Three nested chimneys divide the boiler of an oil diffusion pump, and the middle one leads vapour at about 220 °C and 170 Pa to the second ring jet, while oil some 15 mm deep must creep inward slowly beneath it. Measured up from the boiler floor, an aluminium jet skirt of 60.2 mm bore and 14 mm height rests at 145 mm on the outer chimney, whose top opening is 63.2 mm, and holds this part up; the next skirt sits on this part's top at 178 mm with a socket 60.6 mm across and 3 mm deep, and the inner chimney, 38 mm across, stands inside. This jet gets a fifth of the stack's 1,550 mm² of vapour outlets, the stack is clamped down through the part and washed in solvent at service, and 200 are needed a year.

The part is a vapour pipe that also spaces two skirts. I turn it from aluminium tube, which welds to the lower skirt and grows with it.

The tube is 62 mm outside and 57 mm in bore. Above 145 mm it is turned down to 60 mm, which leaves a 1 mm shoulder. The skirt sits square on that shoulder for welding, and the weld then passes the clamping force on. In the 63.2 mm opening the tube has 0.6 mm of room all round.

The foot stops 0.6 mm above the floor. Oil creeps in through this slit and loses light fractions on the way; as the oil covers the slit, vapour can't cross between the rooms.

Sixteen 5 mm holes give 16 × 19.6 = 314 mm², a fifth of the outlets. They are centred 7.5 mm below the top, so their upper edges lie 2 mm under the next skirt's socket.

The part in build123d (millimetres):

```python
"""Middle chimney."""

from build123d import *

EDGE = 0.4
JET_WALL = 1.5
JET_SHOULDER = 1
OIL_GAP = 0.6
VAPOUR_DROP = 7.5
OUTER = (84, 145, 24, 7)
MIDDLE = (60, 178, 16, 5)
ALONG_X = Rot(Y=90)


def half_section(*corners):
    """The sketch of a turned piece, from corners (diameter, z) or (diameter, z, chamfer)."""
    with BuildSketch(Plane.XZ) as sketch:
        with BuildLine():
            Polyline([(d / 2, z) for d, z, *_ in corners], close=True)
        make_face()
        for d, z, size in (corner for corner in corners if len(corner) == 3):
            chamfer(sketch.vertices().sort_by_distance((d / 2, z, 0))[0], size)
    return sketch.sketch


def radial(d, z, angles):
    """Places on a round wall, their z pointing outward."""
    return [Rot(Z=angle) * Pos(d / 2, 0, z) * ALONG_X for angle in angles]


def around(count):
    return [360 * (k + 0.5) / count for k in range(count)]


def pierce(places, d, depth=6):
    with Locations(places):
        Cylinder(d / 2, 2 * depth, mode=Mode.SUBTRACT)


def vapour_holes(d, top, count, size):
    return radial(d, top - VAPOUR_DROP, around(count)), size


stage = MIDDLE
below = OUTER

d, top = stage[:2]
bore, stock = d - 2 * JET_WALL, d + 2 * JET_SHOULDER
with BuildPart() as part:
    revolve(half_section((bore, OIL_GAP), (stock, OIL_GAP), (stock, below[1]), (d, below[1]), (d, top, EDGE), (bore, top)))
    pierce(*vapour_holes(*stage))

result = part.part
```
